Dealers fit a chain guard to our bicycle after sale, and its rear bracket needs a hold on the right chain stay. The stay is a flat-oval tube, 25 mm high and 15 mm wide with round top and bottom, enamelled, and it must not be drilled. The bracket is a flat steel plate, 2 mm thick, standing upright in the stay's centre plane, with a 5.5 mm hole 18 mm above the centre of the stay's rounded top. An M5 x 12 screw and locknut are used. The load is only a light sheet guard and the odd knock from a shoe, in rain and road salt. We'd make 30,000 a year.

A strap that wraps the tube holds without drilling it. It is a single strip of DC01 steel, 0.8 mm thick and 14 mm wide, blanked, formed on the multi-slide and painted black. Strip this thin can be opened by hand, slipped over the stay and closed again.

The loop follows the oval but is formed 0.1 mm a side too small. When the screw pulls the ears in against the bracket, the loop is stretched on the tube and can't slide.

The two ears stand 2 mm apart, so the bracket fits between them and the screw clamps it from both sides. Their 5.5 mm holes lie 18 mm above the centre of the rounded top, and the ears run on to 25.5 mm, which leaves 4.7 mm beyond the hole. The whole grip is 3.6 mm, so the M5 x 12 screw has length left for its locknut. Where the ears leave the loop, the inside bend is 0.8 mm, one thickness.

The model, in CadQuery:

```python
"""Stay band. The origin is the centre of the stay's rounded top; x points up, and z along the stay."""

from math import sqrt
import cadquery as cq

STAY_H = 25
STAY_W = 15
BAND_TIGHT = 0.1

t = 0.8
width = 14
gap = 2
hole = 5.5
at = 18
longer = STAY_H - STAY_W
ear = 2

# A thin band is a little small, and its screw draws it tight.
r = STAY_W / 2 - BAND_TIGHT

# Centre of the bend between the ring and an ear
bend_x = r * sqrt(2) - gap / 2 + 2 * t * (sqrt(2) - 1)
bend_y = gap / 2 + 2 * t


def outline(offset):
    """The space inside the band and between its ears, grown by offset."""
    ring = r + offset
    diagonal = ring / sqrt(2)
    bend = (2 * t - offset) / sqrt(2)
    end, y = at + hole + ear, gap / 2 + offset
    return (
        cq.Workplane("XY")
        .moveTo(end, -y)
        .lineTo(bend_x, -y)
        .tangentArcPoint((bend_x - bend, bend - bend_y), relative=False)
        .lineTo(diagonal, -diagonal)
        .tangentArcPoint((0, -ring), relative=False)
        .lineTo(-longer, -ring)
        .tangentArcPoint((-longer, ring), relative=False)
        .lineTo(0, ring)
        .tangentArcPoint((diagonal, diagonal), relative=False)
        .lineTo(bend_x - bend, bend_y - bend)
        .tangentArcPoint((bend_x, y), relative=False)
        .lineTo(end, y)
        .close()
    )


piece = outline(t).extrude(width / 2, both=True)
piece = piece.cut(outline(0).extrude(width / 2, both=True))

screw_hole = (
    cq.Workplane("XZ", origin=(at, 0, 0))
    .circle(hole / 2)
    .extrude(40, both=True)
)

result = piece.cut(screw_hole)
```
